A push-button for the nose of a drone: the user holds it down to switch on a power socket. Heights are from the top of the circuit board.

Below it is a tactile switch with a 4.5 mm square body, 3.3 mm high. Its round stem, 2.3 mm across, ends at 7.0 mm, travels 0.25 mm and needs 2 N. Above it the roof has a guide bore of 5.8 mm, from 5.4 to 10.7 mm; the underside round this bore is at 5.1 mm. The roof's outside is at about 11.5 mm. The button should be easy to find by touch, yet stay below 18 mm.

It has to follow the stem both ways, must not jam when pushed off centre, and must not come out when pulled. The board goes in first and the roof is lowered over it. Volume is 100,000 a year, used dry and without grease.

With only 0.25 mm of travel, friction matters more than strength. Acetal slides well on a plastic bore without grease, and it moulds cleanly in one straight pull.

The stem stands loose in a 3.2 mm bore, 3.2 mm deep, and the button rests on the stem's end, so the switch lifts it again. A chamfer at the mouth leads the stem in. A thinner hollow continues above, to keep the wall under 2 mm, and leaves 1.6 mm at the top.

A grip on the stem would be too tight. In a 2.26 mm bore, with 0.02 mm a side, acetal would press on the stem with about 24 MPa over 21 mm², so at a friction of 0.2 the button would take about 100 N to push on, where small tactile switches commonly bear 30 to 50 N. A pull would also tug at the stem before the flange meets the roof. Loose, the button goes on without force, and the flange alone keeps it in. It is set on the stem once the board is in, and stands there while the roof is lowered. With the drone upside down it drops 0.3 mm onto the collar, which the finger takes up before the switch moves.

The shank tapers from about 5.5 to 5.2 mm and has 0.2 mm a side in the guide. In the 3.2 mm bore the stem has 0.45 mm a side, and the guide stops the button's lean at about 0.3 mm there, so the guide takes an off-centre push and not the stem. A 2.4 mm bore would end the grip too, but with 0.05 mm a side the push would still lean on the stem first.

A 7.4 mm flange lies 0.3 mm under the roof's collar and stops a pull. Its foot is 0.5 mm above the switch body, twice the travel. The top stands 4.5 mm proud of the roof, rounded to 1.5 mm for the finger.

The model, in build123d:

```python
"""Peg."""

import math
from functools import cache
from build123d import *

STEM_PLAY = 0.45  # a side, more than the 0.3 that the button can lean in its guide
PEG_D = 5.4
PEG_TOP_Z = 54
PEG_FLANGE_Z = 42.8
PEG_FLANGE_T = 1
OUTPUT_BOARD_Z, OUTPUT_BOARD_T = 37.2, 0.8
SWITCH_BUTTON_D = 2.3
SWITCH_H = 7


def slope(angle):
    return math.tan(math.radians(angle))


def post(at, base, tip, radius, draft=0.6):
    """A round boss, or the pin that cores a hole: radius at its tip, wider at its base."""
    plane = Plane((*at, base), z_dir=(0, 0, tip - base))
    if not draft:
        return Solid.make_cylinder(radius, abs(tip - base), plane)
    return Solid.make_cone(radius + abs(tip - base) * slope(draft), radius, abs(tip - base), plane)


@cache
def make_peg():
    """A cap that rests loose on its switch's stem. Its origin is the top of its flange, 4.8 mm above the top of the board.
    The heights named _Z count from the drone's feet, 38 mm below the top of the board."""
    height, seat = PEG_TOP_Z - PEG_FLANGE_Z, OUTPUT_BOARD_Z + OUTPUT_BOARD_T + SWITCH_H - PEG_FLANGE_Z
    with BuildPart() as peg:
        add(post((0, 0), 0, height, PEG_D / 2 - 0.08))
        fillet(peg.edges().sort_by(Axis.Z)[-1], 1.5)
        Cylinder(PEG_D / 2 + 1, PEG_FLANGE_T, align=(Align.CENTER, Align.CENTER, Align.MAX))
        add(post((0, 0), -PEG_FLANGE_T, seat, SWITCH_BUTTON_D / 2 + STEM_PLAY, 0), mode=Mode.SUBTRACT)
        add(post((0, 0), seat, height - 1.6, SWITCH_BUTTON_D / 2 - 0.4), mode=Mode.SUBTRACT)
        chamfer(peg.edges().group_by(Axis.Z)[0].sort_by(SortBy.RADIUS)[0], 0.3)
    return peg.part


result = make_peg()
```
